- Job: a crosspiece of a welded robot chassis that holds up the middle of a thin floor plate. The same piece serves at two levels.
- Datum: the middle of the piece, on the plate's underside.
- It runs between two steel side rails whose inner faces lie 500 mm to each side. The rails are 80 mm high. The plate's underside is level with their tops, but the plate ends 10 mm short of their inner faces at the lower level and 2 mm short at the upper, so the rails don't carry it directly.
- Load, lower level: a 92 kg battery spread over the middle 760 mm, with threefold shocks on rough floors.
- Upper level: an earth lead ends here in an M6 ring terminal, on the underside, 250 mm from the middle.
- Room: 80 mm below the plate.
- Dust and splashes. 40 a year.

The piece is a 1,000 mm beam that must lie flush with the rails' tops and weld between them, so I saw it from S235 box. A 40 x 40 x 3 mm section is enough. The battery with its shocks is 2.7 kN, and spread over 760 mm it bends the middle with 0.42 kN m. On a section modulus of about 4,800 mm³ that is 87 MPa. The steady sag is 0.7 mm.

A 3 mm wall is thin for an M6 thread that carries an earth connection. The underside therefore has one 9 mm hole, countersunk to 11 mm, for a flush steel rivet nut 250 mm from the middle. At the lower level the same hole stays open and vents the box while its ends are welded shut, so one drawing serves both places. The beam is coated with the frame. Paint under the terminal would cut the earth lead off from the steel, so at the upper level I have the countersink and a 24 mm circle round it masked before the frame is coated, and the bare rim painted over once the terminal is tight.

The part in CadQuery (millimetres):

```python
"""Bearer. x runs along it; the origin is the middle of the box, 20 mm below the plate's underside."""

import cadquery as cq

RIVET_NUT = (9, 11, 14)
RAIL_W = 40
RAIL_WALL = 3
RAIL_Y = 520
FRAME_EARTH_Y = 250

length = 2 * RAIL_Y - RAIL_W
width = RAIL_W
height = RAIL_W

bore = (
    cq.Workplane("XY")
    .box(length, width - 2 * RAIL_WALL, height - 2 * RAIL_WALL)
    .edges("|X")
    .fillet(0.5 * RAIL_WALL)
)

result = (
    cq.Workplane("XY")
    .box(length, width, height)
    .edges("|X")
    .fillet(1.5 * RAIL_WALL)
    .cut(bore)
    # at the upper level the earth lead's seat: masked 24 mm across before coating
    .faces("<Z")
    .workplane(origin=(FRAME_EARTH_Y, 0, -height / 2))
    .cskHole(RIVET_NUT[0], RIVET_NUT[1], 90, depth=RAIL_WALL)
)
```
